The right flank of a massage chair is closed by a painted outer skin over a plastic carrier plate, whose outer face lies 268.5 mm from the chair's middle. From toe end and floor, six towers on the carrier take 4.2 mm screws at (400, 140), (720, 180), (990, 300), (1235, 535), (560, 400) and (900, 545) mm, 21 mm under a crowned styling surface that peaks 405 mm from the middle. An accent piece flush with that surface, screwed from inside at (780, 580), (990, 600) and (1180, 620), has bosses that end 15.5 mm under the surface, and a 13 mm bundle of hoses and cables leaves the hollow upward at x 665, 322 mm from the middle; 3,000 a year, knocks only.

This is a deep bowl, about 1,050 mm long, with six screw bosses on its hidden side. Injection-moulded ABS forms them with the skin; a thermoformed shell would need each one bonded on.

The wall is 3.5 mm. The face lies 2.7 mm under the styling surface, which leaves the accent piece its thickness. The side walls run in to the carrier plate, with a little over 1° of draft.

Six cored bosses end 21 mm under the styling surface, on the carrier's towers, so all screws go in from inside. Three pockets in the face receive the accent's bosses; their floors have 4.8 mm holes for its screws.

A notch in the upper wall, 18 mm wide at its closed end and 27 mm at the carrier, lets the hoses and cables out. It is open towards the carrier, so the mould needs no slide there.

The model, in CadQuery:

```python
"""Right side shell."""

from math import dist, radians, sqrt, tan
import cadquery as cq

WALL = 3  # of thinner covers; this shell's own is SHELL_WALL
DRAFT = tan(radians(1))
PANEL_IN, PANEL_OUT, PANEL_CROWN, PANEL_RADII = 265, 405, (720, 520), (8300, 1700)
CARRIER_T, SHELL_WALL, SHELL_SINK = 3.5, 3.5, 2.7
LEAF_SEAT, SHELL_SEAT = 19, 21  # depths of the screw seats under the styling surface
PANEL_SEAT = PANEL_IN + CARRIER_T
SHELL_FRONT = [(998, 702), (901, 682), (765, 639), (637, 582), (552, 528), (473, 446), (393, 304), (341, 191), (292, 59)]
SHELL_UNDER = [(292, 59), (400, 66), (564, 80), (761, 108), (859, 140), (1002, 211), (1102, 297), (1224, 452), (1279, 531), (1330, 618)]
SHELL_TOP = [(1330, 618), (1326, 640), (1304, 662), (1253, 678), (1201, 672), (1133, 664), (1055, 676), (998, 702)]
LEAF_SCREWS = [(780, 580), (990, 600), (1180, 620)]
SHELL_SCREWS = [(400, 140), (720, 180), (990, 300), (1235, 535), (560, 400), (900, 545)]
DUCT_X = 665
DUCT_Y = 322
DUCT_D = 18


def inward(points, inset):
    """Points moved to their left, which is the inside of a counter-clockwise outline."""
    moved = []
    for i, p in enumerate(points):
        near = points[max(i - 1, 0):i + 2]
        steps = [cq.Vector(b) - cq.Vector(a) for a, b in zip(near, near[1:])]
        way = sum([d * (1 / d.Length ** 2) for d in steps], cq.Vector()).normalized()
        moved.append((p[0] - way.y * inset, p[1] + way.x * inset))
    return moved


def spline(points, like, y):
    """A curve in the side view at y, with the spacing of the points in like, so that lofts run straight."""
    marks = [0.0]
    for a, b in zip(like, like[1:]):
        marks.append(marks[-1] + dist(a, b))
    return cq.Edge.makeSpline([cq.Vector(x, y, z) for x, z in points], parameters=marks)


def cornered(sides, inset, y):
    """An outline of curves that meet in corners."""
    moved = [inward(side, inset) for side in sides]
    for k, side in enumerate(sides):
        start = cq.Vector(side[0])
        a = cq.Vector(inward(sides[k - 1], 1)[-1]) - start
        b = cq.Vector(inward(side, 1)[0]) - start
        corner = start + (a + b) * (inset / (1 + a.dot(b)))
        moved[k - 1][-1] = moved[k][0] = (corner.x, corner.y)
    return cq.Wire.assembleEdges([spline(points, side, y) for points, side in zip(moved, sides)])


def tapered(outline, points, start, end):
    """A drafted prism along y; start and end are (inset, y)."""
    return cq.Solid.makeLoft([outline(points, *start), outline(points, *end)], True)


def cone(at, along, d, length, draft=DRAFT):
    """A drafted boss or core pin, d across at its tip, which lies at the given point."""
    return cq.Solid.makeCone(d / 2, d / 2 + draft * length, length, at, along).rotate(at, at + along, 40)


def well(at, along, inset, length=160, d=13):
    """The room of a pocket whose floor lies WALL outward of the given point; inset grows it by the wall round it."""
    return cone(at + along * (WALL - inset), along, d + 2 * inset, length, 1.5 * DRAFT)


def boss(at, along, length, screw=4.2):
    """A boss for a tapping screw, cored down to its wall."""
    core = cone(at + along * length, along * -1, 0.72 * screw, length + 1, DRAFT / 2)
    return cq.Workplane(obj=cone(at, along, 2 * screw, length + WALL / 2)).cut(core)


def xyz(at, y=0):
    return cq.Vector(at[0], y, at[1])


Y = cq.Vector(0, 1, 0)


def panel_y(at, depth=0):
    upright = sqrt((PANEL_RADII[1] - depth) ** 2 - (at[1] - PANEL_CROWN[1]) ** 2) + PANEL_RADII[0] - PANEL_RADII[1]
    return PANEL_OUT - PANEL_RADII[0] + sqrt(upright ** 2 - (at[0] - PANEL_CROWN[0]) ** 2)


def panel_face(depth):
    """All that lies deeper than this under the panel's crowned face."""
    sections = []
    for x in range(100, 1500, 170):
        crown = [xyz((x, z), panel_y((x, z), depth)) for z in range(-60, 901, 120)]
        back = [crown[0], cq.Vector(x, 150, crown[0].z), cq.Vector(x, 150, crown[-1].z), crown[-1]]
        edges = [cq.Edge.makeSpline(crown, parameters=[float(i) for i in range(len(crown))])]
        edges += [cq.Edge.makeLine(a, b) for a, b in zip(back, back[1:])]
        sections.append(cq.Wire.assembleEdges(edges))
    return cq.Solid.makeLoft(sections)


def shell_body(inset):
    foot = PANEL_SEAT - bool(inset)
    prism = tapered(
        cornered,
        [SHELL_FRONT, SHELL_UNDER, SHELL_TOP],
        (inset - (PANEL_OUT - foot) * DRAFT * 1.1, foot),
        (inset, PANEL_OUT),
    )
    body = cq.Workplane(obj=prism).intersect(cq.Workplane(obj=panel_face(SHELL_SINK + inset)))
    for at in LEAF_SCREWS:
        body = body.cut(well(xyz(at, panel_y(at) - LEAF_SEAT + SHELL_WALL - WALL), Y, inset, 30))
    return body


def duct_notch():
    depth = DUCT_Y + DUCT_D / 2 - PANEL_IN
    flare = 2 * depth * tan(radians(4))
    return (
        cq.Workplane("XZ", origin=(DUCT_X, DUCT_Y + DUCT_D / 2, 595))
        .rect(DUCT_D, 40)
        .workplane(offset=depth)
        .rect(DUCT_D + flare, 40 + flare)
        .loft(ruled=True)
    )


def make_right_side_shell():
    shell = shell_body(0).cut(shell_body(SHELL_WALL)).cut(duct_notch())
    for at in SHELL_SCREWS:
        shell = shell.union(boss(xyz(at, panel_y(at) - SHELL_SEAT), Y, SHELL_SEAT - SHELL_SINK - SHELL_WALL))
    for at in LEAF_SCREWS:
        shell = shell.cut(cq.Solid.makeCylinder(4.8 / 2, SHELL_WALL + 2, xyz(at, panel_y(at) - LEAF_SEAT - 1), Y))
    return shell


result = make_right_side_shell()
```
